We need the piece that closes the top of the bell jar's lift. It ends the carriage's stroke and ties the upper end of the guide rod to the lift post. 40 a year.

Datum is the post's axis and its upper end face. The post is Ø25, with two M5 threads 6 mm either side of the axis, in line with the guide rod. The rod stands 31 mm from the axis and ends 19 mm below the datum face, so that the carriage's ledge can swing over it. A Ø9.95 pin, 42 mm from the axis, is welded along the rod's back and will be welded to your part. Rod and pin are 17-4PH.

The carriage arrives from below with a flat ring, Ø43 to Ø67, which has a 12.2 mm notch on the rod's side. Assume the operator's full 150 N on the stop. Swung aside, a 38 mm wide spine stands 53 mm from the axis, 31° off the rod's line.

The part must stop the carriage and hold the rod's pin to the post. I mill it from flat bar in 17-4PH, the steel of the pin that is welded into it.

It is a 6 mm plate with round ends, 25 mm wide like the post. That width bridges the carriage's 12.2 mm notch with 6.4 mm to spare on each side, where it lands on the ring. At the post the plate ends flush. At the other end it runs to 59.5 mm from the axis, round a Ø10 hole for the pin, and clears the swung spine's corner by about 1.5 mm.

Two countersunk M5 screws hold it, because a single one would let it turn about the post and take the rod along. The stop load acts up to 33.5 mm from the axis, 27.5 mm beyond the nearer screw. There at least 13.7 mm of width remains: 150 · 27.5/(13.7 · 6²/6) = 50 MPa, which is low for this steel.

The part in OpenSCAD (millimetres):

```openscad
// Lift cap. Ends the stroke, and ties the guide rod to the post.

$fn = 96;

LIFT_POST_D = 25;
CAP_SPAN = 47;
CAP_T = 6;
CAP_SINK = 11.3;
CAP_SCREW_X = 6;  // two A4-80 screws, so that the cap cannot turn
GUIDE_D = 12;
GUIDE_X = -31;
KEEPER_PIN_D = 10;
KEEPER_PIN_X = GUIDE_X - (GUIDE_D + KEEPER_PIN_D) / 2;
CLEARANCE_5 = 5.5;
eps = 0.01;

bore = CLEARANCE_5 / 2;

module hole(d, z0, z1) {
    translate([0, 0, z0 - eps])
        cylinder(d = d, h = z1 - z0 + 2 * eps);
}

module sunk() {
    rotate_extrude()
        polygon([
            [0, -eps],
            [bore, -eps],
            [bore, CAP_T + bore - CAP_SINK / 2],
            [CAP_SINK / 2, CAP_T],
            [CAP_SINK / 2, CAP_T + eps],
            [0, CAP_T + eps]
        ]);
}

module cap() {
    difference() {
        linear_extrude(CAP_T)
            hull()
                for (x = [-CAP_SPAN, 0])
                    translate([x, 0])
                        circle(d = LIFT_POST_D);

        for (x = [-CAP_SCREW_X, CAP_SCREW_X])
            translate([x, 0, 0])
                sunk();

        translate([KEEPER_PIN_X, 0, 0])
            hole(KEEPER_PIN_D, 0, CAP_T);
    }
}

cap();
```
